Three hundred cutting robots a year need an elbow that joins the upper arm's drive to the forearm's roll drive. Take the elbow axis at the arm's centre plane as datum, with x forward, y left and z up. A reducer (flange 133 mm, pilot 113 mm, sixteen M5 on a 123 mm circle) seats at y = -90. Its motor, 80 mm square and 149 mm long with a 70 mm spigot, seats at y = -54 and points left. The roll drive's 98 mm body enters the front at x = 126, z = 110; its motor, belt and lead plugs need room behind it and access from above. The upper arm passes at y = -84, with a 168 mm round recess about the axis, down to y = -112. The harness comes in past the arm, through an M32 gland at x = 102, z = 12. Peak torque is 612 N m. From level, with the upper arm upright, the forearm swings 170° up and 83° down; buffers on the arm, centred 103 mm from the axis with their faces at 191° and 246° from +z towards +x, stop it 2° beyond each end. Grease must stay with the reducer, and slag outside.

Two separate rooms and seats on five sides call for a cored casting. Sand-cast A356-T6 keeps this weight at the arm's end low, and patterns suit 300 a year.

One core forms the gear room, the other the motor room. The wall between them is 18 mm thick and carries the motor, whose sealed spigot closes the grease in; the reducer is screwed to a ledge in front of it. The sixteen screws share 612 / 0.0615 = 10 kN, or 620 N each.

General walls are 7 to 9 mm, and the front wall is 13 to 14 mm for the roll drive's M6 threads. The sides draft 1.2° from the centre plane, and most machined faces carry about 3 mm of stock. Two are cut from solid: the recess down to the reducer's ledge, some 15 mm wide and 20 mm deep, and the harness gland's seat between the bosses, 15.5 mm deep.

The motor reaches y = 95, so the left side opens at y = 68 and takes a cap. A large opening in the slanting top gives access to the roll motor and plugs.

Two bosses on the arm's side meet the buffers, at 612 / 0.103 = 5.9 kN. They stop 2.5 mm short of the arm.

The model, in FreeCAD:

```python
"""Elbow housing."""

import math
import FreeCAD as App
import Part
from FreeCAD import Vector

X, Y, Z = Vector(1, 0, 0), Vector(0, 1, 0), Vector(0, 0, 1)
CENTRE = [(0, 0)]


def seat(origin, normal, across=None):
    """A face to work from; its normal points out of the metal."""
    z = Vector(normal).normalize()
    x = Vector(across or (Y if abs(z.x) > 0.9 else X))
    return App.Placement(Vector(origin), App.Rotation(x, z.cross(x), z, "ZXY"))


def shifted(x, y, z=0):
    return App.Placement(Vector(x, y, z), App.Rotation())


def placed(shape, place):
    return shape.transformed(place.toMatrix())


def polar(radius, angle):
    return radius * math.cos(math.radians(angle)), radius * math.sin(math.radians(angle))


def ring(pcd, count, start=0):
    return [polar(pcd / 2, start + 360 * k / count) for k in range(count)]


def grid(dx, dy, x=0):
    return [(x + i * dx / 2, j * dy / 2) for i, j in ((1, 1), (-1, 1), (-1, -1), (1, -1))]


SIDE_VIEW = seat((0, 0, 0), -Y)  # x ahead, y up
ELBOW_RISE = 110
ELBOW_TRAVEL = (-170, 83)
OVERRUN = 2  # from the end of travel to the stop
DRAFT = 1.2
STOCK = 3  # on cast faces that are machined
LEAD = 0.5  # lead-in chamfer
FACE_GROOVE = 2
FACE_GAP = 1.15
ZERO_GAUGE, ZERO_DEPTH = 4.763, 4  # at a joint's zero, a 3/16 inch gauge lies in a notch of both links
PITCH = {3: 0.5, 4: 0.7, 5: 0.8, 6: 1, 8: 1.25, 10: 1.5, 12: 1.5, 16: 2, 20: 1.5, 32: 1.5}  # M12, M20 and M32 are those of cable glands
TAP_DRILL = {3: 2.5, 4: 3.3, 5: 4.2, 6: 5, 8: 6.8, 10: 8.5, 12: 10.5, 16: 14, 20: 18.5, 32: 30.5}
PLUG_THREAD = {6: 10, 10: 13, 20: 12}  # depth for a plug
CONDUIT_GLAND = 32
GLAND_D = 42
MOTOR_SIDE, MOTOR_SPIGOT, MOTOR_PCD, MOTOR_HOLES, MOTOR_SCREW = 80, 70, 90, 4, 6  # 750 W
MOTOR_THREAD = 11.5  # blind, so that no grease passes
GEAR_FLANGE, GEAR_PILOT, GEAR_PCD, GEAR_COUNT, GEAR_SCREW = 133, 113, 123, 16, 5
CASE_BACK = 42
ARM_INNER = -84
ELBOW_OUT = -132
STOP_FACES, STOP_INNER, STOP_OUTER, STOP_HEIGHT = (191, 246), 86, 120, 13
ELBOW_ZERO = 76
ELBOW_HALF, ELBOW_FRONT, ELBOW_TOP, ELBOW_WALL, FRONT_WALL = 66, 126, 172, 7, 14
LID_SLANT, LID_RISE, LID_AHEAD, ELBOW_REAR = 22, 124, 26, -88
ELBOW_BOSS, ELBOW_SEAT_WALL, ELBOW_MOTOR, ELBOW_FAR = -110, -72, -54, 68
SLANT = App.Placement(Vector(), App.Rotation(Y, -LID_SLANT))
ELBOW_RIM = seat((0, ELBOW_BOSS, 0), -Y)
ELBOW_CASE_SEAT = seat((0, ELBOW_OUT + CASE_BACK, 0), -Y)
ELBOW_MOTOR_SEAT = seat((0, ELBOW_MOTOR, 0), Y)
ELBOW_CAP_SEAT = seat((0, ELBOW_FAR, 0), Y)
ROLL_SEAT = seat((ELBOW_FRONT, 0, ELBOW_RISE), X)
LID_SEAT = SLANT * shifted(LID_AHEAD, 0, LID_RISE)
REAR_SEAT = SLANT * seat((ELBOW_REAR, -36, 54), -X)
LINE_SEAT = SLANT * seat((ELBOW_REAR + 2, 16, 50), -X)  # the tool line's gland
CONDUIT_SEAT = seat((102, -ELBOW_HALF, 12), -Y)
LINE_GLAND = 12
ELBOW_STRIKES = (STOP_FACES[1] - ELBOW_TRAVEL[0] + OVERRUN - 360, STOP_FACES[0] - ELBOW_TRAVEL[1] - OVERRUN)  # the bosses beside the gland
ELBOW_STRIKE_TOP = seat((0, ARM_INNER + 2.5, 0), -Y)
ELBOW_PAD, ELBOW_CREASE = (97, 119, 35, 2), ((34, 78), (122, 72))
ELBOW_SIDE, ELBOW_SIDE_SCREWS, SIDE_SEAT_D = seat((0, 1 - ELBOW_HALF, 0), -Y), [(55, 116), (3, 93), (-58, 86)], 14  # screws that close holes for equipment
ELBOW_CAP_SCREWS = ring(131, 4)
LID = (222, 124)
LID_SCREWS = grid(200, 102)
ROLL_SCREWS = [(49, 47), (-49, 47), (-11, -67), (11, -67)]
REAR_SCREWS = [(-10, 0), (10, 0)]
ELBOW_PLUGS = [(seat((x, ELBOW_SEAT_WALL - 1, z), (x, 0, z), Y), 25) for x, z in [polar(79.5, 202.5)]]  # grease fill
ROLL_CUP_D = 98
ROLL_MOTOR_ANGLE = -55
ROLL_PLATE_SCREWS = [polar(42, ROLL_MOTOR_ANGLE + turn) for turn in (-98, -54, 54, 98)]
DRIVER_PORT, DRIVER_THREAD, DRIVER_DEPTH = seat(Vector(-126, *ROLL_PLATE_SCREWS[1]) + Z * ELBOW_RISE, -X), 8, 15


def outline(corners, inset=0, height=0):
    """A closed wire through corners (x, y) or (x, y, radius), drawn in by the inset."""
    corners = list(corners)
    turn = sum(a[0] * b[1] - a[1] * b[0] for a, b in zip(corners, corners[1:] + corners[:1]))
    if turn < 0:
        corners = corners[::-1]
    points = [Vector(c[0], c[1], height) for c in corners]
    bends = []
    for i, corner in enumerate(corners):
        before = (points[i] - points[i - 1]).normalize()
        after = (points[(i + 1) % len(points)] - points[i]).normalize()
        sine, cosine = before.cross(after).z, before.dot(after)
        inward = Z.cross(before)
        tip = points[i] + (inward + Z.cross(after)) * (inset / (1 + cosine))
        if len(corner) > 2 and corner[2]:
            radius = corner[2] - math.copysign(1, sine) * inset
            length = radius * abs(sine) / (1 + cosine)
            start, end = tip - before * length, tip + after * length
            centre = start + inward * math.copysign(radius, sine)
            middle = centre + (tip - centre).normalize() * radius
            bends.append((start, middle, end))
        else:
            bends.append((tip, None, tip))
    edges = []
    for bend, following in zip(bends, bends[1:] + bends[:1]):
        start, middle, end = bend
        if middle is not None:
            edges.append(Part.Arc(start, middle, end).toShape())
        if (following[0] - end).Length > 1e-6:
            edges.append(Part.LineSegment(end, following[0]).toShape())
    return Part.Wire(edges)


def between(x0, x1, y0, y1, radius=0):
    return [(x0, y0, radius), (x1, y0, radius), (x1, y1, radius), (x0, y1, radius)]


def oblong(width, height, radius=0, at=(0, 0)):
    x, y = at
    return between(x - width / 2, x + width / 2, y - height / 2, y + height / 2, radius)


def prism(corners, start, end, plane):
    """Extrudes the outline between two heights above the plane."""
    return placed(Part.Face(outline(corners, height=start)).extrude(Z * (end - start)), plane)


def turned(*corners, on):
    """Revolves corners (radius, height) about the plane's normal."""
    return placed(Part.Face(outline(corners)).revolve(Vector(), Y, 360), on * SIDE_VIEW)


def drafted(corners, depth, edge=0):
    """A block that narrows as it rises from the outline, with its top edge rounded."""
    inset = depth * math.tan(math.radians(DRAFT))
    block = Part.makeLoft([outline(corners), outline(corners, inset, depth)], True, True)
    if edge:
        top = [e for e in block.Edges if all(abs(v.Z - depth) < 1e-4 for v in e.Vertexes)]
        block = block.makeFillet(edge, top)
    return block


def parted(corners, half, edge=0):
    """A block drafted both ways from a side view on the parting plane y = 0."""
    block = drafted(corners, half, edge)
    return placed(block.fuse(block.mirror(Vector(), Z)), SIDE_VIEW)


def bore(face, d, depth, at=CENTRE, above=0, lead=0):
    """Flat-bottomed holes; above clears what stands over the face."""
    tools = [placed(Part.makeCylinder(d / 2, depth + above, Vector(x, y, -depth)), face) for x, y in at]
    if lead:
        tools += [turned((0, -lead), (d / 2, -lead), (d / 2 + lead, 0), (0, 0), on=face * shifted(x, y)) for x, y in at]
    return tools


def tapped(face, size, depth, at=CENTRE, above=0):
    """Blind threads, drilled three pitches deeper."""
    return bore(face, size, depth, at, above) + bore(face, TAP_DRILL[size], depth + 3 * PITCH[size], at)


def skim(face, d, height=2 * STOCK):
    """Takes the stock off a cast face."""
    return bore(face, d, 0, above=height)


def drilled(face, d, depth, at=CENTRE):
    """Holes that end in the drill's point."""
    return [turned((0, -depth - 0.3 * d), (d / 2, -depth), (d / 2, 0), (0, 0), on=face * shifted(x, y)) for x, y in at]


def zero_notch(face, root, depth=ZERO_DEPTH):
    r = ZERO_GAUGE / 2
    return [prism(between(-r, r, root - r, root + 8 + r, r), -depth, 0, face)]


def sector(inner, outer, start, end):
    """Corners of a side view between two radii, with angles from +z toward +x."""
    return [polar(r, 90 - a) for r, a in ((inner, start), (outer, start), (outer, end), (inner, end))]


def motor_mounting(face):
    return (bore(face, MOTOR_SPIGOT + 2 * FACE_GROOVE, FACE_GAP)
            + tapped(face, MOTOR_SCREW, MOTOR_THREAD, ring(MOTOR_PCD, MOTOR_HOLES, 45)))


def gear_seat(rim, case_seat, motor_seat, wall):
    """Seats of a cycloidal reducer and its motor, on the two sides of a wall."""
    across = (motor_seat.Base - case_seat.Base).Length
    return (bore(rim, GEAR_FLANGE + 2, (case_seat.Base - rim.Base).Length)
            + bore(case_seat, GEAR_PILOT, across - wall, lead=1)
            + tapped(case_seat, GEAR_SCREW, 2 * GEAR_SCREW + 2, ring(GEAR_PCD, GEAR_COUNT, 180 / GEAR_COUNT))
            + bore(motor_seat, MOTOR_SPIGOT, wall, above=STOCK)
            + bore(motor_seat, MOTOR_SIDE * 1.4, 0, above=2 * STOCK)
            + motor_mounting(motor_seat))


def grease_ways(plugs, size=6):
    tools = []
    for face, depth in plugs:
        tools += bore(face, size, PLUG_THREAD[size], above=2)
        tools += drilled(face, TAP_DRILL[size], depth)
    return tools


def slanted(ahead, rise, *radius):
    """A corner of the elbow's side view, given from the elbow's axis, along and square to its slanting cover."""
    point = SLANT.multVec(Vector(ahead, 0, rise))
    return (point.x, point.z, *radius)


def elbow_skin():
    front = ELBOW_FRONT + STOCK + 1
    side = [slanted(ELBOW_REAR, -10, 14), slanted(0, -76, 14), (front, -27, 20), (front, ELBOW_TOP, 13),
            slanted(141, LID_RISE + STOCK + 1.5, 13), slanted(ELBOW_REAR, LID_RISE + STOCK + 1.5, 13)]
    skin = parted(side, ELBOW_HALF, 10)
    skin = skin.fuse(turned((0, ELBOW_BOSS - STOCK), (76.5, ELBOW_BOSS - STOCK), (76.8, -101), (78, -99.8, 1), (78.3, -86),
                            (79.5, -84.8, 1), (81.3, 0), (73, ELBOW_FAR + STOCK), (0, ELBOW_FAR + STOCK), on=seat((0, 0, 0), Y)))
    skin = skin.fuse(placed(drafted(between(ELBOW_REAR - 4, -70, 42, 70, 3), 55), SLANT * SIDE_VIEW))  # pad of the socket bracket
    skin = skin.fuse(parted(between(*ELBOW_PAD[:2], ELBOW_TOP - 6, ELBOW_TOP + ELBOW_PAD[3], 2), ELBOW_PAD[2]))  # pad of the rating plate
    (x0, z0), (x1, z1) = ELBOW_CREASE
    crease = Part.makeLoft([outline([(x0 - w, z0 - w), (x1 + w, z1 - w), (x1 + w, z1 + w), (x0 - w, z0 + w)], height=ELBOW_HALF + up)
                            for up, w in ((-3, 6), (1.5, 0.5))], True)
    for half in (crease, crease.mirror(Vector(), Z)):
        skin = skin.fuse(placed(half, SIDE_VIEW))
    strikes = sector(STOP_INNER - 8, STOP_OUTER - 3, *ELBOW_STRIKES)
    strikes = [*strikes[:2], (STOP_OUTER, CONDUIT_SEAT.Base.z), *strikes[2:]]
    skin = skin.fuse(placed(drafted(strikes, -STOP_HEIGHT - 14), ELBOW_STRIKE_TOP))
    return skin.removeSplitter()


def elbow_rooms():
    """The motor room with its openings, and the gear room."""
    w, front = ELBOW_WALL, ELBOW_FRONT - FRONT_WALL
    side = [slanted(ELBOW_REAR + w + 2, -6, 10), slanted(2, -76 + w + 1, 10), (front + 1, -25, 12), (front + 1, ELBOW_TOP - w - 1, 9),
            slanted(140, LID_RISE - w, 9), slanted(ELBOW_REAR + w + 2, LID_RISE - w, 9)]
    room = parted(side, ELBOW_HALF - w, 6)
    room = room.fuse(prism(oblong(LID[0] - 20, LID[1] - 18, 12), -15, 3 * STOCK, LID_SEAT))
    for x, y in LID_SCREWS:
        room = room.cut(prism(oblong(30, 30, 8, (x + math.copysign(7, x), y + math.copysign(7, y))), -22, 20, LID_SEAT))
    room = room.cut(bore(ELBOW_MOTOR_SEAT, 128, 20, above=2)[0])
    room = room.fuse(turned((0, 2), (70, 2, 5), (72, -ELBOW_MOTOR), (67, 102.5, 5), (0, 102.5), on=ELBOW_MOTOR_SEAT))
    room = room.fuse(turned((0, -20), (58.5, -20), (57.5, 30), (0, 30), on=ELBOW_CAP_SEAT))
    room = room.fuse(bore(ROLL_SEAT, ROLL_CUP_D - 2 * STOCK, 20, above=3 * STOCK)[0])
    gear = turned((0, 30), (52, 30), (53.5, -35, 4), (31.5, -35, 3), (32, -60), (0, -60), on=ELBOW_RIM)
    return [room.removeSplitter(), gear]


cuts = elbow_rooms()
cuts += skim(ELBOW_RIM, 170)
cuts += skim(ELBOW_CAP_SEAT, 170)
cuts += skim(LID_SEAT, 400)
cuts += skim(ROLL_SEAT, 400)
cuts += [prism(oblong(90, 34), 0, 2 * STOCK, REAR_SEAT)]
cuts += gear_seat(ELBOW_RIM, ELBOW_CASE_SEAT, ELBOW_MOTOR_SEAT, ELBOW_MOTOR - ELBOW_SEAT_WALL)
cuts += tapped(ELBOW_CAP_SEAT, 5, 14, ELBOW_CAP_SCREWS)
cuts += tapped(LID_SEAT, 6, 13, LID_SCREWS)
cuts += bore(ROLL_SEAT, ROLL_CUP_D, FRONT_WALL + 2, lead=LEAD)
cuts += tapped(ROLL_SEAT, 6, 18, ROLL_SCREWS)
cuts += tapped(REAR_SEAT, 4, 12, REAR_SCREWS)
cuts += bore(CONDUIT_SEAT, GLAND_D + 2, 0, above=-ARM_INNER - ELBOW_HALF)
cuts += bore(CONDUIT_SEAT, CONDUIT_GLAND, 11)
cuts += bore(CONDUIT_SEAT, TAP_DRILL[CONDUIT_GLAND], 22)
cuts += zero_notch(ELBOW_RIM, ELBOW_ZERO)
cuts += bore(ELBOW_SIDE, SIDE_SEAT_D, 0, ELBOW_SIDE_SCREWS, above=STOCK)
cuts += bore(ELBOW_SIDE, 5, ELBOW_WALL, ELBOW_SIDE_SCREWS)
cuts += bore(LINE_SEAT, 20, 0, above=STOCK)
cuts += bore(LINE_SEAT, LINE_GLAND, 12)
cuts += bore(DRIVER_PORT, DRIVER_THREAD, DRIVER_DEPTH)
cuts += grease_ways(ELBOW_PLUGS)

housing = elbow_skin()
for tool in cuts:
    housing = housing.cut(tool)

result = housing.removeSplitter()
Part.show(result)
```
